Two battery leads, each 2.3 mm thick, rise through the top deck of a small quadcopter. Pilots tug on them whenever they unplug the pack.

Datum: a screw axis on the craft's centreline, at the deck's underside; forward is toward the nose.

- Deck: 1.5 mm thick, with a 2.2 mm hole on the datum. A notch 11.2 mm wide starts 2.4 mm forward of the datum and is open to the front edge, 11.5 mm forward. Its rear corners are cut off by 2 mm.
- An M2 × 5 screw comes from above. Its nut (4 mm across flats, 1.6 mm high) can't be reached with a spanner.
- The leads pass side by side, 6.2 mm forward, and must not chafe on the deck.
- A cable tie round the leads, 6.6 × 4.3 mm, sits below and must not pull through.
- A camera's back swings up to 1.5 mm below the deck and needs a soft stop there. Its rear edge is then 10 mm forward.
- Side walls stand 9.5 mm from the centreline.
- 5,000 a year.

Chafing and a soft camera stop both point to an elastomer, so this is one TPU moulding. Straight walls would drag along the mould for their whole height, so all of them have 0.5° of draft, which takes less than 0.03 mm off each side of the 3 mm high collar. The mould parts at the deck's underside, and the widths of collar, foot, lead hole and slit are given there.

A collar 11 mm wide fills the notch with 0.1 mm of play and stands 1.5 mm above the deck, which keeps the leads off its cut edges. Below, a foot 14 mm wide and 1.5 mm thick bears on the deck's underside. When a pilot pulls, the cable tie comes up against the foot, because the lead hole is only 5.2 × 2.6 mm. The foot then presses on the deck, which spares the solder joints. The same underside, 1.5 mm down, is where the camera's back comes to rest.

The foot runs back to the screw and carries a 6.6 mm boss there. Its hexagonal pocket is 3.7 mm across flats, 0.3 mm under a full-size nut, and keeps the nut from turning while the screw is driven from above. It has to grip every nut: ISO 4032 lets an M2 nut be as small as 3.82 mm, which would sit 0.08 mm loose in a 3.9 mm pocket and could drop out before the screw reached it. The draft opens the pocket to 3.73 mm at its mouth, which still holds the smallest nut by 0.09 mm. A slit 0.8 mm wide runs from the lead hole to the front.

CAD program (build123d, mm):

```python
"""Lead guide. z = 0 is the underside of the top plate, which is the brief's deck. Forward is -x, and the brief's datum lies at x = -20.5. The collar stands up through the plate's notch; the foot bears on the plate from below and holds the nut of its screw."""

from build123d import *

PLATE_T = 1.5
M2_CLEAR = 2.2
NUT_AF, NUT_H = 4, 1.6  # ISO 4032
GUIDE_HOLE = (-20.5, 0)
NOTCH_REAR = -23
LEAD_D = 2.3
GUIDE_FRONT, GUIDE_W, GUIDE_T, GUIDE_CORNER = -31.6, 11, 1.5, 2
GUIDE_FOOT_W, GUIDE_BOSS_D, NUT_GRIP = 14, 6.6, 0.3  # the smallest nut is 3.82 across flats, and is gripped too
LEAD_X, GUIDE_SLIT = -26.7, 0.8
DRAFT = 0.5  # degrees, up and down from z = 0, where the mould parts


def outline(corners):
    """A face through corners (x, y, radius)."""
    with BuildSketch(mode=Mode.PRIVATE) as shape:
        with BuildLine():
            FilletPolyline(*[c[:2] for c in corners], radius=[c[2] for c in corners], close=True)
        make_face()
    face = shape.face()
    return face if face.normal_at().Z > 0 else -face


def flipped(corners):
    return [(x, -y, r) for x, y, r in reversed(corners)]


def symmetric(half):
    return outline(half + flipped(half))


w, c, foot, boss = GUIDE_W / 2, GUIDE_CORNER, GUIDE_FOOT_W / 2, GUIDE_BOSS_D / 2
with BuildPart() as collar:
    with BuildSketch():
        add(symmetric([(GUIDE_FRONT, w - c, 1), (GUIDE_FRONT + c, w, 1), (NOTCH_REAR - c, w, 1), (NOTCH_REAR, w - c, 1)]))
    extrude(amount=PLATE_T + GUIDE_T)
    draft(collar.faces() - collar.faces().filter_by(Axis.Z), Plane.XY, DRAFT)
with BuildPart() as guide:
    with BuildSketch():
        add(symmetric([(GUIDE_FRONT, w - c, 1), (GUIDE_FRONT + c + foot - w, foot, 1), (NOTCH_REAR, foot, 2), (GUIDE_HOLE[0] + boss + 0.2, boss, 2)]))
    extrude(amount=-GUIDE_T)
    draft(guide.faces() - guide.faces().filter_by(Axis.Z), -Plane.XY, DRAFT)
    add(collar.part)
    with BuildSketch(Plane.XY.offset(-GUIDE_T)):
        with Locations(GUIDE_HOLE):
            Circle(boss)
    extrude(amount=-NUT_H, taper=DRAFT)
    with BuildSketch(Plane.XY.offset(-GUIDE_T)):
        with Locations(GUIDE_HOLE):
            RegularPolygon((NUT_AF - NUT_GRIP) / 2, 6, major_radius=False)
    extrude(amount=-NUT_H, taper=-DRAFT, mode=Mode.SUBTRACT)  # the pocket widens toward its mouth
    with BuildSketch():
        with Locations((LEAD_X, 0)):
            SlotOverall(2 * LEAD_D + 0.6, LEAD_D + 0.3, rotation=90)
        with Locations(GUIDE_HOLE):
            Circle(M2_CLEAR / 2)
    extrude(amount=GUIDE_W, both=True, taper=-DRAFT, mode=Mode.SUBTRACT)
    with BuildSketch():
        with Locations((LEAD_X, 0)):
            Rectangle(GUIDE_W, GUIDE_SLIT, align=(Align.MAX, Align.CENTER))
    extrude(amount=GUIDE_W, both=True, taper=-DRAFT, mode=Mode.SUBTRACT)

result = guide.part
```
